Guests touch a screen in the chest of a waiter robot. This frame surrounds the screen, holds it and closes the opening round it. 100 a year, in view, wiped daily.

Datum: the middle of the frame's front face, z outward; the face leans back 3 degrees.

- Touch panel: 190 × 122 × 14, with an 8 inch image. Ears flush with its back, 2 thick, have 4.5 mm holes at (±101, ±45).
- Chest opening: 227 × 135, corner radius 9.5, cut level through a curved wall. The wall's outside lies 12 behind the face in the middle, 50 at the sides and 70 at the upper corners.
- Inner frame: two lugs with 4.5 mm holes at (±104, 28), their front 108 behind the face. Screws come from behind.
- A finger presses with 20 N anywhere on the screen.

A flat screen has to sit in a curved chest, so the frame is a box whose walls run back level until they lie inside the opening. Its back edge reaches deeper at the sides, where the chest curves away. That shape at this quantity is printed, in ABS, face down, so the visible face comes out flat. It is painted.

Outside it measures 226 × 134, which leaves 0.5 all round in the opening. Walls are 3 thick and the front edge is rounded to 4. The window of 176 × 110 covers 6 to 7 mm of the panel's edge.

Four bosses end 15.7 behind the face, where the panel's ears lie on them. Two posts, 13 square, reach back to the lugs. All six take M4 inserts from behind, so no screw shows. A press at a lower corner bends one post with 20 × 83 = 1,660 N mm at most, under 5 MPa.

The bosses hold the panel's glass 0.7 behind the frame's front wall. Soft closed-cell foam tape, 5 wide and 1 thick, is stuck round the window on the inside after painting; squeezed to 0.7, it keeps out water from wiping. Bosses that end at 15 would leave no gap, and one that prints 0.2 short would let the screws press the glass on the frame. Here such a boss still leaves 0.5, and one that prints 0.2 long leaves 0.9, which the tape still fills.

CAD program (FreeCAD, mm):

```python
"""Screen bezel. About the middle of its face; its walls run level into the torso.

SCREEN_AT and BEZEL_BACK are in the robot's axes: x to its left, y backward, z up from the floor. The middle of the face lies there at SCREEN_AT."""

import math
import FreeCAD as App
import Part
from FreeCAD import Vector

WALL = 3
SCREEN_AT, SCREEN_LEAN, WINDOW = (0, -153, 1025), 3, (176, 110)
BEZEL, BEZEL_R, BEZEL_BLEND, BEZEL_BACK = (226, 134), 9, 4, ((120, -68), (100, -68), (60, -112))  # its back edge (x, y) lies inside the torso
BEZEL_POST_AT = (104, 28)
BEZEL_POST = (13, 108)
PANEL, PANEL_EARS = (190, 122, 14), (202, 90)  # 8 inch open-frame touch panel
TAPE_GAP = 0.7  # between frame and glass, for foam tape 5 x 1 round the window
INSERT_D = 5
INSERT_L = 8
BOSS_D = 12
SIDES = (1, -1)  # left, right


def rounded_rectangle(width, height, r):
    """A face in XY, centred on the origin."""
    x, y = width / 2, height / 2
    k = r * (1 - math.sqrt(0.5))
    return Part.Face(Part.Wire([edge.toShape() for edge in (
        Part.LineSegment(Vector(r - x, -y, 0), Vector(x - r, -y, 0)),
        Part.Arc(Vector(x - r, -y, 0), Vector(x - k, k - y, 0), Vector(x, r - y, 0)),
        Part.LineSegment(Vector(x, r - y, 0), Vector(x, y - r, 0)),
        Part.Arc(Vector(x, y - r, 0), Vector(x - k, y - k, 0), Vector(x - r, y, 0)),
        Part.LineSegment(Vector(x - r, y, 0), Vector(r - x, y, 0)),
        Part.Arc(Vector(r - x, y, 0), Vector(k - x, y - k, 0), Vector(-x, y - r, 0)),
        Part.LineSegment(Vector(-x, y - r, 0), Vector(-x, r - y, 0)),
        Part.Arc(Vector(-x, r - y, 0), Vector(k - x, k - y, 0), Vector(r - x, -y, 0)),
    )]))


def insert_seats(points):
    """Holes that go up from each point, and start 1 below it."""
    return [Part.makeCylinder(INSERT_D / 2, INSERT_L + 3, point - Vector(0, 0, 1)) for point in points]


def pegs(points, d, length):
    return [Part.makeCylinder(d / 2, length, point) for point in points]


def both_sides(half):
    return [*half, *[(-x, y) for x, y in reversed(half) if x]]


SCREEN = App.Placement(Vector(*SCREEN_AT), App.Rotation(Vector(1, 0, 0), 90 - SCREEN_LEAN))
PANEL_BOSSES = [Vector(sx * PANEL_EARS[0] / 2, sy * PANEL_EARS[1] / 2, 2 - WALL - TAPE_GAP - PANEL[2]) for sx in SIDES for sy in SIDES]
BEZEL_POSTS = [Vector(s * BEZEL_POST_AT[0], BEZEL_POST_AT[1], -BEZEL_POST[1]) for s in SIDES]


def bezel_outline(grow=0):
    outline = rounded_rectangle(BEZEL[0] + 2 * grow, BEZEL[1] + 2 * grow, BEZEL_R + grow)
    upright = App.Placement(Vector(0, 0, SCREEN_AT[2]), App.Rotation(Vector(1, 0, 0), 90))
    return outline.transformed(upright.toMatrix())


to_face = SCREEN.inverse().toMatrix()
front = Part.makeBox(400, 400, 100, Vector(-200, -200, 0))

bezel = bezel_outline().extrude(Vector(0, -200, 0)).transformed(to_face).cut(front)
bezel = bezel.makeFillet(BEZEL_BLEND, [e for e in bezel.Edges if abs(e.CenterOfMass.z) < 0.001])

hollow = bezel_outline(-WALL).extrude(Vector(0, -200, 0)).transformed(to_face)
bezel = bezel.cut(hollow.cut(front.translated(Vector(0, 0, -WALL))))

back = [Vector(x, y, 900) for x, y in both_sides([(BEZEL_BACK[0][0], 10), *BEZEL_BACK])]
torso = Part.Face(Part.makePolygon(back + back[:1])).extrude(Vector(0, 0, 250))
bezel = bezel.cut(torso.transformed(to_face))

bezel = bezel.cut(rounded_rectangle(*WINDOW, 2).extrude(Vector(0, 0, -WALL)))

bosses = pegs(PANEL_BOSSES, BOSS_D - 1, PANEL[2] + TAPE_GAP - 1)
posts = [
    Part.makeBox(BEZEL_POST[0], BEZEL_POST[0], BEZEL_POST[1] - WALL + 1, point - Vector(BEZEL_POST[0] / 2, BEZEL_POST[0] / 2, 0))
    for point in BEZEL_POSTS
]
bezel = bezel.multiFuse(bosses + posts).removeSplitter()
for seat in insert_seats(PANEL_BOSSES + BEZEL_POSTS):
    bezel = bezel.cut(seat)

result = bezel.removeSplitter()
Part.show(result)
```
